A robot drags a flat mop cloth behind its wheels, and this is the layer that touches the floor. It is sewn under a backing cloth whose lower face runs 1.5 mm above the floor. From the robot's centre (x sideways, y to the rear), the backing passes (±152, 55), (±152, 90), (±110, 136), (±49, 163.5) and (0, 135), with rounded corners; an edging takes its outer 3.5 mm, and a sewn band everything ahead of y 65. Water seeps down at (±45, 100). The tyres' inner edges run at x ±97.7 and should stay on dry floor when the robot reverses. It gets machine washed. 100,000 are needed yearly.

The floor has to press the pile lightly everywhere, and the only force available is the pile's own spring. A microfibre fabric 2 mm thick in a 1.5 mm gap is squeezed by a quarter. It can follow hollows up to 0.5 mm deep; the bottom of a deeper tile joint stays unwiped. How hard it pushes depends on the fabric: over the pile's 151 cm², every 0.1 kPa lifts with 1.5 N, and the robot weighs 31 N (3.2 kg). So the fabric may press with 0.3 kPa at most when squeezed to 1.5 mm, which makes 4.5 N and leaves the wheels on the floor. This is still to be measured on a sample, dry and wet.

Its sides are cut straight at x ±92, almost 6 mm inside the tyres' tracks. The wetted strip is then 184 mm wide, and the wheels don't print it when the robot backs up. The bare backing outside stays above the floor.

Elsewhere the outline follows the backing 3.5 mm inside its edge and begins at y 65, so it butts against edging and band without a double thickness. Both water points lie well inside it. A steel-rule die cuts it from the roll in one stroke. That leaves its edges raw, and neither edging nor band covers them, so with a plain seam inside the edge they could fray in the wash. It is therefore sewn on with a zigzag seam 3 mm wide that runs over the cut edge all round, half on the pile and half beyond it. At the sides the seam reaches x ±93.5, still 4.2 mm inside the tyres' tracks. It ties down the outer 1.5 mm of the pile, which wipes more weakly there.

The model, in CadQuery:

```python
"""Mop pile."""

import cadquery as cq

CLOTH = [(152, 55.2, 2), (152, 90, 46), (110, 136, 150), (49, 163.5, 44), (0, 135, 36)]
PILE_T = 2.0
PILE_X = 92
BAND_Y = 65
BINDING_W = 3.5

# corners on the left, followed by their mirror images on the right
corners = CLOTH + [(-x, y, r) for x, y, r in CLOTH[::-1] if x]

# the cloth, with its top at z = 0; corners below the band lie clear of the pile and stay sharp
cloth = cq.Workplane("XY").polyline([(x, y) for x, y, r in corners]).close().extrude(-PILE_T)
for x, y, r in corners:
    if y > BAND_Y:
        cloth = cloth.edges(cq.selectors.NearestToPointSelector((x, y, -PILE_T / 2))).fillet(r)

# a zigzag seam 3 mm wide runs over its cut edge
result = (
    cloth.faces(">Z")
    .wires()
    .toPending()
    .offset2D(-BINDING_W)
    .extrude(PILE_T, combine=False)
    .intersect(
        cq.Workplane("XY")
        .box(2 * PILE_X, 200 - BAND_Y, PILE_T, centered=(True, False, False))
        .translate((0, BAND_Y, 0))
    )
)
```
